At the robot vacuum's front corners, a turning brush sweeps dirt inward from the skirting board. You do the body that holds its bristles. Datum: the brush's upright axis and the floor, mm.

It hangs on a 4.2 mm square spigot that ends at z 9.8 and has its shoulder at z 14.6. Two opposite faces have notches 0.45 deep at z 11.7, to snap into. The owner pulls the brush off by hand. A fixed neck, 10 across, ends at z 14.8. The robot's belly is at z 10, with a dish above you that is 18 in radius at z 15 and 30 at z 10.

Three nylon bundles, each 2.4 thick and 59 long, are supplied. Pressed level by the floor, they should reach at least 70 from the axis. Speed is 163 rpm; torque 0.03 N m, and 0.12 N m when jammed by a cable. Per year: 200,000.

The body has to give when it hits a chair leg, yet its square socket has to hold 0.12 N m. A hard TPU, Shore 60 D, does both: four faces of 4.2 x 4.8 mm take that torque at about 4 MPa. It is moulded over the bristle bundles, so nothing is glued.

The hub is 20 mm across, from z 8 to 14.6, which leaves 0.2 mm under the neck. Two small ribs in the socket snap into the spigot's notches and let go to a pull. A ring-shaped pocket round the socket keeps the walls even.

Three arms curve down and end 29 mm out, between z 2.6 and 8.4, clear of belly and floor. Each grips 5 mm of its bundle, aimed 40 degrees down. The free 54 mm is bent level by the floor, so it presses on the dirt, and reaches 82 mm from the axis.

CAD program (CadQuery, mm):

```python
"""Side brush."""

import math
import cadquery as cq

DRAFT = 0.6
SIDES = (1, -1)
SIDE_HUB_D, SIDE_HUB_Z, TUFT_D, SPIGOT = 20, (8, 14.6), 2.4, 4.2
SIDE_ARM_END, TUFT_DROOP, TUFT_ROOT, TUFT_L = (29, 5.5), 40, 5, 54  # r and z; degrees down, and the lengths in the arm and beyond it
NOTCH_Z = 11.7


def sin(degrees):
    return math.sin(math.radians(degrees))


def cos(degrees):
    return math.cos(math.radians(degrees))


def tan(degrees):
    return math.tan(math.radians(degrees))


def polar(r, degrees, about=(0, 0)):
    return about[0] + r * cos(degrees), about[1] + r * sin(degrees)


def turned(points):
    """A section of (r, z) revolved about z; its seam lies at the rear."""
    return cq.Workplane("YZ").polyline(points).close().revolve(360, (0, 0), (0, 1))


def groove(d0, d1, mouth, floor):
    """A ring-shaped pocket with draft."""
    lean = abs(floor - mouth) * tan(1)
    return turned([(d0 / 2, mouth), (d1 / 2, mouth), (d1 / 2 - lean, floor), (d0 / 2 + lean, floor)])


def turn(degrees, shape):
    return shape.rotate((0, 0, 0), (0, 0, 1), degrees)


def spigot_notches():
    """Two ribs in the brush's socket snap into these, and let go to a pull."""
    section = ((SPIGOT / 2 - 0.45, -0.2), (SPIGOT / 2 - 0.45, 0.2), (SPIGOT / 2, 0.65), (30, 0.65), (30, -0.65), (SPIGOT / 2, -0.65))
    return [cq.Workplane("YZ").polyline([(s * y, NOTCH_Z + z) for y, z in section]).close().extrude(3, both=True) for s in SIDES]


def along_tuft(run, above=0):
    """A place (r, z) by the free tuft's axis, from the arm's end."""
    return polar(above, 90 - TUFT_DROOP, polar(run, -TUFT_DROOP, SIDE_ARM_END))


def make_tuft():
    """Free, it runs straight on and ends 29 below the floor."""
    r, z = along_tuft(-TUFT_ROOT)
    plane = cq.Plane(origin=(r, 0, z), xDir=(0, 1, 0), normal=(cos(TUFT_DROOP), 0, -sin(TUFT_DROOP)))
    return cq.Workplane(plane).circle(TUFT_D / 2).extrude(TUFT_ROOT + TUFT_L)


low, high = SIDE_HUB_Z
half = TUFT_D / 2 + 1
plumb = half * tan(TUFT_DROOP)  # the arm ends upright
arm = (
    cq.Workplane("XZ")
    .moveTo(7, high - 0.8)
    .threePointArc((18, 13.3), along_tuft(-TUFT_ROOT - 1, half))
    .lineTo(*along_tuft(-plumb, half))
    .lineTo(*along_tuft(plumb, -half))
    .lineTo(*along_tuft(-TUFT_ROOT - 1, -half))
    .threePointArc((17, 9.9), (7, high - 4.2))
    .close()
    .extrude(2.2, both=True)
)

socket = (
    cq.Workplane("XY", origin=(0, 0, high))
    .placeSketch(cq.Sketch().rect(SPIGOT, SPIGOT).vertices().fillet(0.5))
    .extrude(low + 1.6 - high, taper=DRAFT)
)
for notch in spigot_notches():
    socket = socket.cut(notch)

# of a hard grade, Shore 60 D, so that its square socket takes the stall torque
brush = turned([(0, low), (SIDE_HUB_D / 2 - 3, low), (SIDE_HUB_D / 2, low + 2.4), (SIDE_HUB_D / 2 - 0.2, high), (0, high)])
for k in range(3):
    brush = brush.union(turn(120 * k, arm))
brush = brush.cut(socket).cut(groove(9, 14, high, low + 2.4))
for k in range(3):
    brush = brush.cut(turn(120 * k, make_tuft()))

result = brush
```
